This housing carries the drive pulley at the end of a slide's rail. Datum: the rail's end face, underside and centre plane. The 45 × 40 mm rail has M4 threads at x ±14.5, z 36.5 and x ±12.5, z 4.5; two 6 mm rods stand out 3 mm at x ±21, z 35. An 8 mm shaft crosses 30 mm beyond the rail at z 25, in a 19 × 6 and a 16 × 5 mm bearing, each centred 20 mm from the middle. Its pulley, 27 mm across and 18.8 wide, is pulled toward the rail with up to 550 N. A cap, 31 × 2.5 mm, covers the larger bearing with three M3 screws on a 12.5 mm radius. Opposite, around the shaft, a motor bracket needs four M5 threads on 51 × 41 mm and two 4 mm dowels 51 mm apart. M3 screws hold an end cover at x ±14.5, z 46 and x 0, z 4; buffers with 3 mm stems face the carriage at x ±14.5, z 46. We need 1,200 a year.

The pulley's window and the screw passages all run along the rail, so I extrude them: a 55 × 50 mm profile in 6063-T6, sawn to 60 mm and anodised. The window is 20 × 35 mm; the pulley goes in from the end with 0.6 mm at each side.

Both bearing seats are bored from the cap's side in one clamping, which keeps them in line. The bore steps from 19 to 17 to 16 mm, so the small bearing passes freely until it meets its own seat. An 11 mm hole lets the shaft out, and a sleeve in to back that bearing during pressing.

The belt pulls the housing onto the rail, so the four M4 screws only hold it there. The rod ends pilot it in 6.3 mm holes. The bracket's M5 threads are 8.3 mm deep; their drill points then stop 1 mm short of the lower M4 counterbore.

CAD program (build123d, mm):

```python
"""Drive housing."""

import math
from build123d import *

SIDES = (-1, 1)
DOWN = (Align.CENTER, Align.CENTER, Align.MAX)
ON_BASE = (Align.CENTER, Align.MIN)
PITCH = {3: 0.5, 4: 0.7, 5: 0.8}
CLEARANCE = {3: 3.4, 4: 4.5, 5: 5.5}
M4_BORE_D, M4_BORE_DEEP = 7.3, 4.5  # counterbore for an M4 cap head
DRILL_POINT = 140
LEAD_IN = 0.4
DOWEL_D = 4
DOWEL_DEEP = 5.5
DOWEL_CORE = 3.8
DOWEL_DRILLED = 6.2
ROD_D, ROD_X, ROD_Z = 6, 21, 35  # h6 shafting, chromed as sold, three quarters sunk in the flanks
ROD_PROUD = 3  # each end pilots a housing
UPPER_PORT, LOWER_PORT = (14.5, 36.5), (12.5, 4.5)  # M4 screw ports
PORTS = [(side * x, z) for x, z in (UPPER_PORT, LOWER_PORT) for side in SIDES]
HOUSING_W, HOUSING_H, HOUSING_R = 55, 50, 1
DRIVE_L = 60
AXIS_Z = HOUSING_H / 2
DRIVE_AXIS = DRIVE_L / 2
WINDOW_W, WINDOW_H, WINDOW_R = 20, 35, 2.5
FLUTE_X, FLUTE_PITCH, FLUTE_R = 17, 2.3, 0.4  # three fine flutes along each side of the top
COVER_SCREWS = [(-14.5, 46), (14.5, 46), (0, 4)]
BUFFER_AT = COVER_SCREWS[:2]
BUFFER_STEM_D = 3
BUFFER_HOLE_DEEP = 6
M3_TAP = 7
ROD_HOLE_D, ROD_HOLE_DEEP = ROD_D + 0.3, ROD_PROUD + 0.4
BEARING_X = 20
BEARING_D = 16
BEARING_W = 5
CAP_BEARING_D = 19
CAP_BEARING_W = 6
SEAT_PLAY = 0.01  # H7: the load stands still on the outer rings, and they slide in
SEAT_D, CAP_SEAT_D = BEARING_D + SEAT_PLAY, CAP_BEARING_D + SEAT_PLAY
PASSAGE_D = 17  # between the seats; the far bearing goes through it freely
FLOAT = 0.3
RELIEF_D, RELIEF_DEEP = 13, 1  # clears the far bearing's inner ring
SHAFT_HOLE_D = 11  # a sleeve goes in here to back that ring, or a drift to drive the shaft out
CAP_T = 2.5
CAP_RECESS_D = 31.2
CAP_SCREWS, CAP_SCREW_R, CAP_TAP = 3, 12.5, 6.3
SEAT_START, JOURNAL_END = BEARING_X - BEARING_W / 2, BEARING_X + BEARING_W / 2  # the far bearing's faces
SEAT_END = JOURNAL_END + FLOAT
COLLAR_END = BEARING_X - CAP_BEARING_W / 2
CHEEK_T = 9
CHEEK_Y = (DRIVE_L - CHEEK_T) / 2
LUG_Z = 20.5
LUG_TAP = 8.3


def point_depth(d):
    return d / 2 / math.tan(math.radians(DRILL_POINT / 2))


def drill_depth(size, depth):
    """How deep the full diameter of a blind hole's tap drill goes."""
    return depth + 1.6 * PITCH[size]


def blind_hole(d, depth, core, core_depth, lead_in=0):
    """A hole down from z = 0, tapped or reamed to d over depth, that ends in its drill's point."""
    mouth = [(d / 2 + lead_in, 0), (d / 2, -lead_in)] if lead_in else [(d / 2, 0)]
    with BuildPart() as hole:
        with BuildSketch(Plane.XZ):
            Polygon((0, 0), *mouth, (d / 2, -depth), (core / 2, -depth), (core / 2, -core_depth), (0, -core_depth - point_depth(core)), align=None)
        revolve(axis=Axis.Z)
    return hole.part


def tapped(size, depth):
    return blind_hole(size, depth, size - PITCH[size], drill_depth(size, depth))


def dowel_hole(d):
    return blind_hole(d, DOWEL_DEEP, DOWEL_CORE, DOWEL_DRILLED, LEAD_IN)


def facing(at, normal):
    return Plane(origin=at, z_dir=normal).location


def housing_section():
    with BuildSketch() as section:
        RectangleRounded(HOUSING_W, HOUSING_H, HOUSING_R, align=ON_BASE)
        with Locations((0, AXIS_Z)):
            RectangleRounded(WINDOW_W, WINDOW_H, WINDOW_R, mode=Mode.SUBTRACT)
        with Locations(*PORTS):
            Circle(CLEARANCE[4] / 2, mode=Mode.SUBTRACT)
        with Locations(*[(s * (FLUTE_X + k * FLUTE_PITCH), HOUSING_H) for s in SIDES for k in range(3)]):
            Circle(FLUTE_R, mode=Mode.SUBTRACT)
    return section.sketch


def cap_screws(axis):
    """y and z of the screws of a bearing cap; the first is at the top."""
    angles = [2 * math.pi * k / CAP_SCREWS for k in range(CAP_SCREWS)]
    return [(-axis + CAP_SCREW_R * math.sin(a), AXIS_Z + CAP_SCREW_R * math.cos(a)) for a in angles]


def housing(length, axis):
    side = HOUSING_W / 2
    with BuildPart() as part:
        extrude(Plane.XZ * housing_section(), amount=length, dir=(0, -1, 0))
        with Locations(facing((side, -axis, AXIS_Z), (1, 0, 0))):  # a stepped bore: cap seat 19 H7, passage, far seat 16 H7
            CounterBoreHole(CAP_SEAT_D / 2, CAP_RECESS_D / 2, CAP_T, side - COLLAR_END)
            CounterBoreHole(SEAT_D / 2, PASSAGE_D / 2, side + SEAT_START, side + SEAT_END)
            CounterBoreHole(SHAFT_HOLE_D / 2, RELIEF_D / 2, side + SEAT_END + RELIEF_DEEP, HOUSING_W)
            for d, mouth in ((CAP_SEAT_D, CAP_T), (SEAT_D, side + SEAT_START)):
                with Locations((0, 0, -mouth)):
                    Cone(d / 2, d / 2 + LEAD_IN, LEAD_IN, align=DOWN, mode=Mode.SUBTRACT)
        with Locations(*[facing((side - CAP_T, y, z), (1, 0, 0)) for y, z in cap_screws(axis)]):
            add(tapped(3, CAP_TAP), mode=Mode.SUBTRACT)
        with Locations(*[facing((x, -length, z), (0, -1, 0)) for x, z in PORTS]):
            Hole(M4_BORE_D / 2, M4_BORE_DEEP)
        with Locations(*[facing((x, -length, z), (0, -1, 0)) for x, z in COVER_SCREWS]):
            add(tapped(3, M3_TAP), mode=Mode.SUBTRACT)
        with Locations(*[facing((s * ROD_X, 0, ROD_Z), (0, 1, 0)) for s in SIDES]):
            CounterSinkHole(ROD_HOLE_D / 2, ROD_HOLE_D / 2 + LEAD_IN, ROD_HOLE_DEEP, 90)
        with Locations(*[facing((x, 0, z), (0, 1, 0)) for x, z in BUFFER_AT]):
            Hole(BUFFER_STEM_D / 2, BUFFER_HOLE_DEEP)
    return part.part


LUG_SCREWS = [(-DRIVE_AXIS + s * CHEEK_Y, AXIS_Z + t * LUG_Z) for s in SIDES for t in SIDES]
CHEEK_DOWELS = [(-DRIVE_AXIS + s * CHEEK_Y, AXIS_Z) for s in SIDES]

side = -HOUSING_W / 2
with BuildPart() as part:
    add(housing(DRIVE_L, DRIVE_AXIS))
    with Locations(facing((side, -DRIVE_AXIS, AXIS_Z), (-1, 0, 0))):
        Cone(SHAFT_HOLE_D / 2, SHAFT_HOLE_D / 2 + LEAD_IN, LEAD_IN, align=DOWN, mode=Mode.SUBTRACT)
    with Locations(*[facing((side, y, z), (-1, 0, 0)) for y, z in LUG_SCREWS]):
        add(tapped(5, LUG_TAP), mode=Mode.SUBTRACT)
    with Locations(*[facing((side, y, z), (-1, 0, 0)) for y, z in CHEEK_DOWELS]):
        add(dowel_hole(DOWEL_D), mode=Mode.SUBTRACT)

result = part.part
```
